We need the link between a robot arm's forearm joint and its wrist. The origin is on its axis at the joint end, with z toward the wrist.
- The joint's flange is 89 mm across, with its rim face at z = 6. A 64 mm pocket in it goes down to z = −6.5, where six M4 threads lie on a 52 mm circle, the first at 0°. Screw heads 3 mm high stand in the pocket on a 33 mm circle. A 4 mm dowel stands 5 mm proud of the rim face at 40 mm radius and 180°. The joint's housing, 105 mm across, doesn't turn with the flange; its face is at z = −1.
- The wrist piece meets it at z = 90. It is 79 mm across, with a 72.7 × 2 mm spigot, four M3 screws on a 62 mm circle at 45° and a 3 mm pin at 270°.
- Power and data leads run through the middle, and tool leads must be reachable from the side.
- Load: 12 N m of bending, and 52 N m of twist in a hard stop.
- 100 a year, and no screws in view at the joint end.

With no screws in view, the joint end must be fastened from inside. A spigot reaches down to the pocket's floor, and six M4 screws go in through the open wrist end before the wrist is fitted. At 3.4 kN each and friction 0.15 they hold 80 N m, above the 52 N m of twist. Their holes take steel sleeves, and the spigot is hollowed to clear the screw heads in the pocket.

This hollow shape, with bosses at the narrow end, would need a complicated mould. At 100 a year I sinter it in PA12. The shell is 3 mm thick and tapers from 105 to 79 mm. At its narrow end 52 N m gives about 2 MPa of shear.

The wrist end has a 73 mm recess, seats for four heat-set M3 inserts and a 3 mm pin hole. A 22 mm square recess in the flank, with a smaller opening behind it, gives access to the tool leads and takes a snap-in cover.

The model, in FreeCAD:

```python
"""Forearm. Its spigot is screwed into the output flange from inside, through the narrow end."""

import math
import FreeCAD as App
import Part
from FreeCAD import Vector

M3 = 3
M4 = 4
M6 = 6
COUNTERBORE = {M3: 6, M4: 9, M6: 12}
LIMITER_D = {M3: 4.8, M4: 6.5}  # steel sleeves that carry a screw's preload through plastic
INSERT_L, INSERT_HEAD = {M3: 6, M4: 8}, {M3: (5.5, 0.8), M4: (7, 1)}  # headed heat-set inserts; a limiter stands on the head
PIN_D = 3
PIN_L = 16
PIN_PROUD = 5
DOWEL_D = 4
DOWEL_L = 10
PLASTIC_PRESS = 0.08
PRINT_PLAY = 0.3
BIG_R = 52.5
BIG_FRONT = -7
GEAR_R = 16.5
GEAR_BOSS_R = 21
LIP_R, LIP_T, POCKET_R, POCKET_Z = 44.5, 6, 32, 5.5  # output flange of the large joint
OUTER_BOLT_R = 40
INNER_BOLT_R = 26
SHELL = 3
GRIP = 9
FOREARM_ROWS = [(52.3, 0), (51.8, 20), (48.5, 40), (42.5, 60), (39.8, 76), (39.5, 90)]  # radius, z
FORK_BOLT_R = 31
FORK_SPIGOT_R = 36.5
FORK_SPIGOT_H = 2
HATCH = 22
HATCH_Z = 50
HATCH_R = 45.5
HATCH_TILT = 17
HATCH_LEDGE = 3.5
HATCH_FRAME = 10.5
FORK_SEAM = (0.6, 0.6)


def polar(r, angle):
    return r * math.cos(math.radians(angle)), r * math.sin(math.radians(angle))


def circle(r, count, start=0):
    return [polar(r, start + 360 * k / count) for k in range(count)]


def rods(d, z0, z1, spots=((0, 0),)):
    """Cylinders from z0 to z1 at the spots."""
    return [Part.makeCylinder(d / 2, z1 - z0, Vector(x, y, z0)) for x, y in spots]


def holes(part, d, z0, z1, spots=((0, 0),)):
    return part.cut(rods(d, z0, z1, spots))


def slab(xs, ys, zs, frame):
    box = Part.makeBox(xs[1] - xs[0], ys[1] - ys[0], zs[1] - zs[0], Vector(xs[0], ys[0], zs[0]))
    return box.transformed(frame.toMatrix())


def turned(wire):
    return Part.Face(wire).revolve(Vector(0, 0, 0), Vector(0, 0, 1), 360)


def flowing(rows, wall=0.0):
    """A round shell whose flank is a curve through the rows; with a wall, the room inside it."""
    near = [(rows[max(k - 1, 0)], rows[min(k + 1, len(rows) - 1)]) for k in range(len(rows))]
    flank = [Vector(r - wall * math.hypot(1, (b[0] - a[0]) / (b[1] - a[1])), 0, z)
             for (r, z), (a, b) in zip(rows, near)]
    curve = Part.BSplineCurve()
    curve.interpolate(flank)
    ends = Part.makePolygon([flank[-1], Vector(0, 0, flank[-1].z), Vector(0, 0, flank[0].z), flank[0]])
    return turned(Part.Wire([curve.toShape()] + ends.Edges))


INNER_SPOTS = circle(INNER_BOLT_R, 6)
LIP_DOWEL_SPOT = (-OUTER_BOLT_R, 0)  # the flange's dowel, in this part's frame
FOREARM_L = FOREARM_ROWS[-1][1]
FORK_SPOTS = circle(FORK_BOLT_R, 4, 45)
FORK_PIN_SPOT = (0, -FORK_BOLT_R)
HATCH_FRAME_AT = App.Placement(Vector(-HATCH_R, 0, HATCH_Z), App.Rotation(Vector(0, 1, 0), HATCH_TILT - 90))


def keep_bosses(room, spots, d, z0, z1, reach=8):
    """Leaves screw bosses standing in a room; each runs out to the wall."""
    bosses = []
    for x, y in spots:
        near, far, h = math.hypot(x, y), math.hypot(x, y) + reach, d / 2
        slot = Part.Wire([
            Part.Arc(Vector(near, h, z0), Vector(near - h, 0, z0), Vector(near, -h, z0)).toShape(),
            Part.LineSegment(Vector(near, -h, z0), Vector(far, -h, z0)).toShape(),
            Part.Arc(Vector(far, -h, z0), Vector(far + h, 0, z0), Vector(far, h, z0)).toShape(),
            Part.LineSegment(Vector(far, h, z0), Vector(near, h, z0)).toShape(),
        ])
        boss = Part.Face(slot).extrude(Vector(0, 0, z1 - z0))
        boss.rotate(Vector(0, 0, 0), Vector(0, 0, 1), math.degrees(math.atan2(y, x)))
        bosses.append(boss)
    return room.cut(bosses)


def limiter_holes(part, z, spots, size, grip, reach):
    """Seats for the steel sleeves, under their counterbores."""
    part = holes(part, LIMITER_D[size] - PLASTIC_PRESS, z - FORK_SPIGOT_H, z + grip, spots)
    return holes(part, COUNTERBORE[size], z + grip, z + reach, spots)


def insert_holes(part, z, spots, size):
    """From the face at z down; the insert's head lies flush."""
    part = holes(part, size + 1, z - INSERT_L[size] - 2, z, spots)
    return holes(part, INSERT_HEAD[size][0], z - INSERT_HEAD[size][1], z, spots)


plate, floor = LIP_T + 0.5, LIP_T + BIG_FRONT - POCKET_Z

room = flowing(FOREARM_ROWS, SHELL)
room = holes(room, 2 * BIG_R, -1, plate + 7)
room = keep_bosses(room, [*FORK_SPOTS, FORK_PIN_SPOT], 9, FOREARM_L - FORK_SPIGOT_H - 13, FOREARM_L)
room = room.cut(slab((-HATCH / 2 - 2, HATCH / 2 + 2), (-HATCH / 2 - 2, HATCH / 2 + 2), (-HATCH_FRAME, 2), HATCH_FRAME_AT))

forearm = flowing(FOREARM_ROWS).cut(room)
forearm = holes(forearm, 2 * LIP_R + PRINT_PLAY, 0, plate)
forearm = holes(forearm, DOWEL_D + PRINT_PLAY, 0, LIP_T + DOWEL_L / 2 + 1, [LIP_DOWEL_SPOT])
spigot_r = POCKET_R - PRINT_PLAY / 2
spigot = turned(Part.makePolygon([
    Vector(0, 0, floor),
    Vector(spigot_r - 0.8, 0, floor),
    Vector(spigot_r, 0, floor + 0.8),
    Vector(spigot_r, 0, plate),
    Vector(0, 0, plate),
    Vector(0, 0, floor),
]))
forearm = forearm.fuse(spigot).removeSplitter()
forearm = holes(forearm, 2 * GEAR_BOSS_R - 1, floor, floor + 4)
forearm = holes(forearm, 2 * GEAR_R, floor, plate + 8)
forearm = limiter_holes(forearm, floor, INNER_SPOTS, M4, GRIP, 22)

seam_z = FOREARM_L - FORK_SEAM[0]
seam = Part.makeCylinder(BIG_R, FORK_SEAM[0], Vector(0, 0, seam_z))
seam = seam.cut(Part.makeCylinder(FOREARM_ROWS[-1][0] - FORK_SEAM[1], FORK_SEAM[0], Vector(0, 0, seam_z)))
forearm = forearm.cut(seam)
forearm = holes(forearm, 2 * FORK_SPIGOT_R, FOREARM_L - FORK_SPIGOT_H, FOREARM_L)
forearm = insert_holes(forearm, FOREARM_L - FORK_SPIGOT_H, FORK_SPOTS, M3)
forearm = holes(forearm, PIN_D, FOREARM_L + PIN_PROUD - PIN_L, FOREARM_L, [FORK_PIN_SPOT])

hatch = Part.makeBox(HATCH, HATCH, 8, Vector(-HATCH / 2, -HATCH / 2, -HATCH_LEDGE))
hatch = hatch.makeFillet(4, [e for e in hatch.Edges if e.BoundBox.ZLength > 7])
forearm = forearm.cut(hatch.transformed(HATCH_FRAME_AT.toMatrix()))
forearm = forearm.cut(slab((-7, 7), (-8, 8), (-HATCH_FRAME - 1, 0), HATCH_FRAME_AT))

result = forearm.removeSplitter()
Part.show(result)
```
